Staff lean over the control box on the side of the patient table and nudge its joysticks. Give it a guard rail on the operator's side.

Measure from the middle of the box's underside: x along the box, y toward the operator, z up. The box is 250 mm long, reaches y = 82.5 and is 56 mm high. The joysticks' round bases are 40 mm across, at y = 35 and x = −72, 0 and 72; their paddles rise to z = 98.

Centred beneath the box is an aluminium shelf, 220 mm long and 14 mm thick, whose front face is at y = 68. Its middle is at z = −7, and it can be drilled and tapped from its front and its ends. The lid lifts off upward for service, so the guard must come away easily.

Design for 200 N pushing toward the table at the top. Daily disinfectant; 600 a year.

The guard is one bent rod: 10 mm stainless 304, which stands up to disinfectant without paint that could chip.

Both ends enter the shelf at x = ±90 and run 35 mm deep, where set screws from the shelf's ends hold them. The holes, 10.1 mm wide, leave 2 mm of shelf above and below the rod; at 25 mm deep the push would lever on those walls twice as hard. Loosen the set screws and the guard pulls straight out toward the operator; the lid lifts off behind it even when it stays in.

From the shelf the rod runs out to y = 104, which clears the box's edge by 16.5 mm so a cloth gets behind it. It then goes straight up to a cross bar at z = 110. The bar's top is 17 mm above the paddles, so someone who leans over the box meets the bar first, and fingers have 44 mm between it and the joysticks' bases. A low bar of 8 mm rod over the lid, at y = 66, z = 70, would stop only a hip that comes in level with it: its top would be at z = 74, and the paddles stand 24 mm higher.

The push bends each leg with 100 N × 117 mm = 11.7 N m. On 10 mm rod that is about 119 MPa, below the steel's yield of roughly 205. On 8 mm rod it would be about 233 MPa, which would yield. All bends have one radius, 18 mm, so one bending tool makes the whole part.

The model, in OpenSCAD:

```openscad
// Module guard.

$fn = 96;

GUARD_D = 10;
GUARD_BEND = 18;
GUARD_PATH = [[-90, 33, -7], [-90, 104, -7], [-90, 104, 110], [90, 104, 110], [90, 104, -7], [90, 33, -7]];  // its bar stands above the joysticks' paddles, which rise to 98

eps = 0.01;

function unit(v) = v / norm(v);

// Children in the frame with these axes and origin.
module frame(x, y, z, origin) {
    multmatrix([for (i = [0:2]) [x[i], y[i], z[i], origin[i]]]) children();
}

// A round bar from a to b, parallel to one of the axes.
module straight(a, b, d) {
    heading = unit(b - a);
    across = [heading[1], heading[2], heading[0]];
    frame(across, cross(heading, across), heading, a)
        cylinder(d = d, h = norm(b - a));
}

// A quarter bend that rounds the square corner p between its neighbours.
module bend(before, p, after, d, radius) {
    a = unit(before - p);
    b = unit(after - p);
    frame(a, b, cross(a, b), p + (a + b) * radius)
        rotate([0, 0, 180])
            rotate_extrude(angle = 90)
                translate([radius, 0]) circle(d = d);
}

// A round section swept along straights and square bends.
module bent(d, points, radius) {
    last = len(points) - 1;
    for (k = [0:last - 1]) {
        heading = unit(points[k + 1] - points[k]);
        straight(
            points[k] + heading * (k == 0 ? 0 : radius - eps),
            points[k + 1] - heading * (k + 1 == last ? 0 : radius - eps),
            d
        );
    }
    for (k = [1:last - 1])
        bend(points[k - 1], points[k], points[k + 1], d, radius);
}

bent(GUARD_D, GUARD_PATH, GUARD_BEND);
```
